- Closes the service hatch in the rear wall of a test machine's cabinet, and lets the cooling air out.
- Datum: hatch centre, seen from outside. The opening is 560 wide and 160 high.
- M4 threads in the wall at x = -290, 0 and 290, y = ±90.
- Room on the wall: x within ±305, y within ±118.
- An earth wire with an M5 ring arrives inside, near x = -230, y = 0.
- Air: a fan rated 185 m³/h in free air blows into the cabinet; up to 200 W of heat must leave.
- 230 V parts lie behind it, so fingers must stay out.
- Indoor lab; removed only for service.
- 120 a year.

The cover carries no load, so a flat sheet of 1.5 mm steel DC01 is enough, laser-cut and powder coated. It measures 600 x 200 mm and laps the opening by 20 mm all round, which puts the six 4.5 mm screw holes in the middle of the lap.

The air leaves through 28 slots of 56 x 5 mm, in two rows. Their area is about 28 x 275 = 7,700 mm². At half the fan's free flow, 0.026 m³/s, the air passes at 3.3 m/s, and 200 W warms it by about 6.5 K. A slot 5 mm wide keeps a finger out.

A 5 mm hole at x = -230 takes a pressed-in earth stud. The seat around it stays free of powder, so that the stud touches bare steel.

The part in FreeCAD (millimetres):

```python
"""Rear cover."""

import FreeCAD as App
import Part
from FreeCAD import Vector

CLEAR = {3: 3.4, 4: 4.5, 5: 5.5, 6: 6.6, 8: 9, 10: 11}


def grid(xs, ys):
    return [(x, y) for x in xs for y in ys]


def row(count, pitch, middle=0):
    return [middle + (k - (count - 1) / 2) * pitch for k in range(count)]


def slot(x, y, length, width, height):
    """An upright slot, centred on x, y, with its overall length along y."""
    r = width / 2
    h = length / 2 - r
    wire = Part.Wire([
        Part.LineSegment(Vector(x + r, y - h, 0), Vector(x + r, y + h, 0)).toShape(),
        Part.Arc(Vector(x + r, y + h, 0), Vector(x, y + h + r, 0), Vector(x - r, y + h, 0)).toShape(),
        Part.LineSegment(Vector(x - r, y + h, 0), Vector(x - r, y - h, 0)).toShape(),
        Part.Arc(Vector(x - r, y - h, 0), Vector(x, y - h - r, 0), Vector(x + r, y - h, 0)).toShape(),
    ])
    return Part.Face(wire).extrude(Vector(0, 0, height))


SHEET = 1.5
HATCH_Z, HATCH_W, HATCH_H, HATCH_LAP = 172, 560, 160, 20  # height of the hatch's centre in the machine, its width and height, and the cover's lap
HATCH_SCREWS = grid(row(3, (HATCH_W + HATCH_LAP) / 2), row(2, HATCH_H + HATCH_LAP, HATCH_Z))
COVER_STUD_X = 230

width, height = HATCH_W + 2 * HATCH_LAP, HATCH_H + 2 * HATCH_LAP
cover = Part.makeBox(width, height, SHEET, Vector(-width / 2, -height / 2, 0))
cover = cover.makeFillet(4, [e for e in cover.Edges if e.BoundBox.ZLength > SHEET / 2])

holes = [Part.makeCylinder(CLEAR[4] / 2, SHEET, Vector(x, z - HATCH_Z, 0)) for x, z in HATCH_SCREWS]
holes.append(Part.makeCylinder(2.5, SHEET, Vector(-COVER_STUD_X, 0, 0)))
holes += [slot(x, y, 56, 5, SHEET) for x, y in grid(row(14, 20), row(2, 70))]
cover = cover.cut(holes)

result = cover
Part.show(result)
```
